This is one of two equal side members of a lift truck's carriage, 80 a year.

Datum: the lower mast roller's axis, x forward, z up. Two mast rollers sit outside the member, at z = 0 and 715. Each is on a welded stub with a 29.8 pilot, 19 long, under an 80 flange. Cross rails for the load weld to the front at x = 151, at z = 67 to 143 and 453 to 529. From each rail outward, plates join the two members at the front and carry side force across.

Two side thrust rollers, 90 in diameter, turn about axes along x at z = -120 and 835. They lie partly within the member's thickness, from x = -34 to 1, and their studs and nuts reach x = 65. Each sits on a 32 thick lug, 96 high, welded to the member. Mast parts pass at x = -89. Each mast roller takes up to 17 kN fore and aft; each thrust roller takes 22 kN sideways.

One plate on edge is stiff in the direction in which the load tips the carriage. It is 31.75 mm S355, cut flat, 206 wide and 1,125 high. It reaches from x = -55, clear of the mast, to the cross rails at 151.

The worst fore and aft bending is between the upper roller and the upper rail: 17 kN x 186 mm = 3.2 kN m, or 14 MPa. The depth is for stiffness and weld length.

Each thrust roller gets a notch open to the rear. The lug is welded between its edges. A notch of the lug's own height, 96, would leave nothing for the tolerance of cutting. So the notch is 98 high: the lug has 1 mm above and below, and the roller 4 mm. It reaches x = 71, past the stud. The notches lie outside the two mast rollers, so that fore and aft bending doesn't pass the 80 mm necks in front of them.

The side force bends the plate across its thickness, and this is the highest stress. Beyond each notch, 98 high, a strip of 36 mm is left. If it takes half of the 22 kN, from the middle of the roller to the notch's front end, that is 11 kN x 87 mm = 0.96 kN m on a section 36 wide and 31.75 thick, or 158 MPa. S355 of this thickness yields at 345 MPa. So the side force, not the tipping load, calls for the thick plate.

Two 30 mm holes locate the stubs' pilots before welding.

The model, in CadQuery:

```python
"""Carriage cheek.

Notched for the side thrust rollers, above and below its two mast rollers.

Drawn flat: x is forward, y is up and the thickness runs along z. The lower mast roller's axis is at x = 443.9, y = 410.
"""

import cadquery as cq

T32 = 31.75
MAST_CHANNEL = (177.8, 66.675, 19.05)
RAIL_X = 355
ROLLER_X = RAIL_X + MAST_CHANNEL[0] / 2
CARRIAGE_ROLLERS = (410, 1125)
STUB_PILOT = (30, 19)
THRUST_STUD = 63
THRUST_X = 446
THRUST_Z = (290, 1245)
THRUST_LUG_HALF = 48
WELD_GAP = 1  # above and below a lug in its notch
TRACK_X = 595
CHEEK_Z = (205, 1330)

rear, notch, (low, high) = ROLLER_X - 55, THRUST_LUG_HALF + WELD_GAP, CHEEK_Z
notch_end = THRUST_X + THRUST_STUD + 6

cheek = (
    cq.Workplane("XY", origin=(rear, low, 0))
    .box(TRACK_X - rear, high - low, T32, centered=False)
    .edges("|Z and <X")
    .fillet(15)
)

for z in THRUST_Z:
    cheek = cheek.cut(
        cq.Workplane("XY", origin=(rear - 10, z - notch, -1))
        .box(notch_end - (rear - 10), 2 * notch, T32 + 2, centered=False)
        .edges("|Z and >X")
        .fillet(10)
    )

result = (
    cheek.faces(">Z")
    .workplane(origin=(0, 0, 0))
    .pushPoints([(ROLLER_X, z) for z in CARRIAGE_ROLLERS])
    .hole(STUB_PILOT[0])
)
```
